Where a stiffening strip under a trailer's load floor meets the side wall, its end needs a seat. The strip is plywood, 3 mm thick, and stands on edge square to the wall. Its lower edge is 22 mm above the wall's lower edge, and the floor's underside is at 49 mm. The wall is 3 mm plywood too, so it can't hold a joint on its edge alone. About a quarter of the 20 kg payload, 50 N, may come down at each end. The strip can be glued along its last 30 mm or so, and the wall may be drilled. One shape should serve on both walls. Outdoors, with sand about; ten a year.

The seat has to carry the strip from below and pass 50 N into a thin wall. I give it a slot 3.2 mm wide and 26 mm long, with nearly 6 mm of plastic on each side and 12 mm underneath. The strip stands on the slot's bottom and is glued in. The block around it reaches up to the floor.

From its foot an arm 14 mm high runs along the wall. Two 3.5 mm tapping screws come through the wall into it, 24 mm apart. The strip lies 26.5 mm from their midpoint, so the nearer screw takes 25 + 50 × 26.5 / 24 = 80 N, little for a 3.5 mm screw.

The 2.8 mm pilot holes go right through the width, and both side faces are alike, so the same piece fits the left and the right wall. It is printed in PETG on one of those faces, which makes slot and holes stand upright and needs no support.

The model, in build123d:

```python
"""Cross bracket. Seats the cross member's end on a side wall; it serves on either side.

y runs forward from the wall's rear end, z up from its lower edge.
"""

from build123d import *

PLY = 3  # set to the measured sheet: the slot follows it
PLAY = 0.2  # of the strip in its slot
PILOT_D = 2.8
FLOOR_Z = 49
WEB_Z = 22
CROSS_Y = 177
BRACKET_START, BRACKET_END, BRACKET_W, BRACKET_Z, BRACKET_ARM, BRACKET_POST = 130, 186, 26, 10, 14, 15
BRACKET_SCREW_Y, BRACKET_SCREW_Z = (140, 164), 17


def patch(x0, x1, y0, y1, mode=Mode.ADD):
    """A rectangle between these limits, in the open sketch."""
    with Locations(((x0 + x1) / 2, (y0 + y1) / 2)):
        Rectangle(abs(x1 - x0), abs(y1 - y0), mode=mode)


def holes(places, d):
    with Locations(*places):
        Circle(d / 2, mode=Mode.SUBTRACT)


with BuildPart() as p:
    with BuildSketch(Plane.YZ):
        patch(BRACKET_START, BRACKET_END, BRACKET_Z, BRACKET_Z + BRACKET_ARM)
        patch(BRACKET_END - BRACKET_POST, BRACKET_END, BRACKET_Z, FLOOR_Z)
        patch(CROSS_Y - PLAY / 2, CROSS_Y + PLY + PLAY / 2, WEB_Z, FLOOR_Z, Mode.SUBTRACT)
        holes([(y, BRACKET_SCREW_Z) for y in BRACKET_SCREW_Y], PILOT_D)
    extrude(amount=BRACKET_W / 2, both=True)

result = p.part
```
